Eight small springs preload the rear bearings of a spindle. This ring passes their push to the nearest bearing's outer ring. Measured from that bearing's face towards the springs:

- Outer ring: contact face from 25.4 to 31 mm across, with a seal fixed inside it. The inner ring turns at 24,000 rpm and is 20.6 mm across.
- Shaft through the middle: 18.5 mm.
- Housing bore: 32.01 to 32.02 mm, in which ring and bearings slide.
- Springs: 4.2 mm outside, on a 13.5 mm radius, 65 N in all.
- Housing shoulder: at 3.5 mm. At least 0.3 mm of travel must remain for heat growth.

The springs cannot bear on the bearing itself. Their coils reach in to a radius of 11.4 mm, and the outer ring's face starts at 12.7 mm, so they would hang over its seal. The ring gives them a flat seat from about 11.2 to 15.7 mm and rests on the outer ring's steel, though it also covers the fixed part of the seal.

Its bore of 22 mm clears the spinning inner ring by 0.7 mm. Its outside of 31.8 mm leaves about 0.1 mm a side in the housing, so it slides without jamming. At 3 mm thick it leaves 0.5 mm to the shoulder.

Spring ends would dig into soft steel, and uneven faces would tilt the bearing. I therefore turn it from 100Cr6 tube, harden it and grind both faces parallel, with 0.2 mm chamfers.

The part in build123d (millimetres):

```python
"""Thrust ring."""

from build123d import *

B7002 = (15, 32, 9, 4.8, 11)
REAR_BORE, REAR_OD, REAR_W = B7002[:3]
THRUST_BORE = 22
THRUST_T = 3


def half_section(outside, inside):
    Polygon(*[(d / 2, z) for d, z in outside + inside[::-1]], align=None)


def ring_faces(d, bore, length, edge):
    """Outside and bore of a plain ring with chamfered edges."""
    return ([(d - 2 * edge, length), (d, length - edge), (d, edge), (d - 2 * edge, 0)],
            [(bore + 2 * edge, length), (bore, length - edge), (bore, edge), (bore + 2 * edge, 0)])


THRUST_RING = ring_faces(REAR_OD - 0.2, THRUST_BORE, THRUST_T, 0.2)
faces = THRUST_RING

with BuildPart() as ring:
    with BuildSketch(Plane.XZ):
        half_section(*faces)
    revolve(axis=Axis.Z)

result = ring.part
```
